Please design the floor of a quadcopter's fuselage; 150 a year. Datum: centreline, midway between the rotors; x sideways, y aft, in mm. Everything is mirrored about x = 0.

- Side plates: inner faces at x = 53. They have an opening from y = 102 to 147.
- Grille at y = -135, tail cover at y = 180.3.
- Corner blocks, M3: (49, -118), (49, 40).
- Payload posts, M3: (48, -84), (48, -60).
- Power board posts, M3: (39, -112), (39, -36).
- Leg sockets, M4: (24, -9), (34, -9). They pass down outboard of x = 40.8, from y = -22 to 4.
- Rear arm fittings, M4: (59.1, 113.5), (46, 132.3), (48.5, 106), (35.3, 124.9).
- Payload connector, 16 mm thread: (0, 70).
- One cable tie near (12, 30).

Each rear arm pulls outward in the plate's plane with 585 N. The payload weighs 20 N. Expect rain and grit.

The main load lies in the plate's own plane, so a flat sheet suits it and nothing has to be formed. I rout it from 2 mm laminate, which needs no tool. An arm's 585 N over four M4 screws is 146 N each, or 146 / (4 × 2) = 18 MPa of bearing at a hole. The sheet around those holes sees more, so coupons must prove the grade of laminate.

The outline fills the space between the side plates, 106 mm wide and 315 mm long. One arm screw on each side lies outside the side plates, so an ear reaches out through their opening and leaves about 3 mm of laminate beside that hole. Notches 30 mm long, cut in to x = 40, let the leg sockets pass with 2 mm to spare at each end.

M3 holes are 3.4 mm and M4 holes 4.5 mm, to take up tolerance between the many fittings. The connector's hole is 16.2 mm. Pairs of 3.4 mm holes take the cable ties. Outline corners are rounded by 1.6 mm.

The model, in OpenSCAD:

```openscad
// Belly plate.

$fn = 96;

CLEAR_3 = 3.4;
CLEAR_4 = 4.5;
ROTOR_X = 354;
ROTOR_Y = 334;
SWEEP = 35;  // of each arm from abeam
ARM_L = 332;  // joint face to rotor axis
SIDES = [1, -1];
CLEVIS_SCREWS = [for (x = [-36, -49], y = [-11.5, 11.5]) [x, y]];
PLATE = 2;
INNER = 53;  // half the width between the side plates
CHIN_Y = -137;
STERN_Y = 180;
BAR = 8;
BLOCK_FOOT_HOLE = 17;
BLOCK_X = INNER - BAR / 2;
BLOCK_ENDS = [[CHIN_Y + 2, 1], [57, -1]];  // y, and the way the block runs
PAYLOAD_POSTS = [for (x = [-48, 48], y = [-84, -60]) [x, y]];
LEG_Y = -9;
LEG_SOCKET_W = 26;
LEG_SCREW_X = [24, 34];
POWER_Y = -74;
POWER_HOLES = [78, 76];
OUTLET_AT = [0, 70];
OUTLET_HOLE = 16.2;
TIE_AT = [12, 30];
CORNER_R = 1.6;

function grid(pitch, y = 0) =
    [for (i = SIDES, j = SIDES) [i * pitch[0] / 2, y + j * pitch[1] / 2]];

// An outline from its port half.
function both(half) =
    concat(half, [for (i = [len(half) - 1 : -1 : 0]) [-half[i][0], half[i][1]]]);

LEG_HOLES = [for (s = SIDES, x = LEG_SCREW_X) [s * x, LEG_Y]];
BLOCK_HOLES = [for (e = BLOCK_ENDS, s = SIDES) [s * BLOCK_X, e[0] + e[1] * BLOCK_FOOT_HOLE]];
LEG_NOTCH = [LEG_Y - LEG_SOCKET_W / 2 - 2, LEG_Y + LEG_SOCKET_W / 2 + 2];
REAR_EAR = [[INNER, 105], [62, 105], [66, 117], [56, 132], [INNER, 132]];

// Rounds the outer corners, then the inner ones.
module rounded(r) {
    offset(r = -r) offset(delta = r)
        offset(r = r) offset(delta = -r)
            children();
}

module discs(centres, d) {
    for (p = centres)
        translate(p) circle(d = d);
}

module clevis_holes() {
    for (side = SIDES)
        translate([side * ROTOR_X, ROTOR_Y])
            rotate(side > 0 ? SWEEP : 180 - SWEEP)
                translate([-ARM_L, 0])
                    discs(CLEVIS_SCREWS, CLEAR_4);
}

module outline() {
    rounded(CORNER_R)
        polygon(both(concat(
            [
                [INNER, CHIN_Y + 2],
                [INNER, LEG_NOTCH[0]],
                [40, LEG_NOTCH[0]],
                [40, LEG_NOTCH[1]],
                [INNER, LEG_NOTCH[1]]
            ],
            REAR_EAR,
            [[INNER, STERN_Y]]
        )));
}

linear_extrude(height = PLATE)
    difference() {
        outline();
        discs(concat(BLOCK_HOLES, PAYLOAD_POSTS, grid(POWER_HOLES, POWER_Y)), CLEAR_3);
        clevis_holes();
        discs(LEG_HOLES, CLEAR_4);
        discs([OUTLET_AT], OUTLET_HOLE);
        discs([for (s = SIDES, dx = [-4, 4]) [s * TIE_AT[0] + dx, TIE_AT[1]]], CLEAR_3);  // for cable ties
    }
```
